A robot's suction tool has to reach deep into trays, and this is the distance piece in it. Let z = 0 be its upper face.

Above is a metal cone whose flat end is 30 mm across, with an M8 thread in the middle. Below, at z = −56, is the shoulder of a steel stem, 14 mm across. The stem's 8 mm shank runs up through the piece into the thread and clamps everything together; thread locker secures it.

In use the load is small: 6 N of suction, a 200 g part, and knocks against tray walls. People work beside the tool and may be touched by it, so its corners should be blunt, and the piece should be light. The cone is 66 mm across at its widest; stay within that. Build rate is 1,500 a year.

People and tray walls will meet this piece, and the load is slight, so it is plastic. Acetal mills cleanly, takes knocks and weighs about 110 g here, half of what aluminium would. A few cuts from plate make it, with no mould.

It is 56 mm high, as the gap asks, and 30 mm deep, like the cone's end. The width is 56 mm, within the cone's 66. The four corners of the front are cut back by 6 mm to blunt them. The edges all round the front and back, and round the window, can meet a hand too, and cutting back the corners alone would leave them square: they are rounded by 2 mm. The upper face keeps a flat 26 mm deep, which costs the cone's end only about 6% of its seat.

An 8.2 mm hole takes the shank with 0.1 mm of play all round. A window, 14 x 36 mm, goes through the middle. It saves about 18 g, shortens the drilling to 10 mm at each end and shows the shank. The 21 mm cheeks beside it carry the clamping force.

The part in FreeCAD (millimetres):

```python
"""Tool block. Here z = 0 is at mid-height: the upper face is at z = 28, the lower at z = -28."""

import FreeCAD as App
import Part
from FreeCAD import Vector

BLOCK_WIDE = 56
BLOCK_DEEP = 30
BLOCK_H = 56
BLOCK_CORNER = 6
BLOCK_EDGE = 2
BLOCK_WINDOW = (14, 36)
STEM_SHANK = 8

x, y, z = BLOCK_WIDE / 2, BLOCK_DEEP / 2, BLOCK_H / 2
c = BLOCK_CORNER
front = Part.makePolygon([
    Vector(x, -y, -z + c),
    Vector(x, -y, z - c),
    Vector(x - c, -y, z),
    Vector(-x + c, -y, z),
    Vector(-x, -y, z - c),
    Vector(-x, -y, -z + c),
    Vector(-x + c, -y, -z),
    Vector(x - c, -y, -z),
    Vector(x, -y, -z + c),
])
block = Part.Face(front).extrude(Vector(0, BLOCK_DEEP, 0))

window_w, window_h = BLOCK_WINDOW
window = Part.makeBox(window_w, BLOCK_DEEP + 2, window_h, Vector(-window_w / 2, -y - 1, -window_h / 2))
window = window.makeFillet(5.5, [e for e in window.Edges if abs(e.CenterOfMass.y) < 0.001])
block = block.cut(window)

rims = [e for e in block.Edges if abs(abs(e.CenterOfMass.y) - y) < 0.001]
block = block.makeFillet(BLOCK_EDGE, rims)  # front and back, round the outline and the window: hands may meet them

hole = Part.makeCylinder(STEM_SHANK / 2 + 0.1, BLOCK_H + 2, Vector(0, 0, -z - 1))
result = block.cut(hole)
Part.show(result)
```
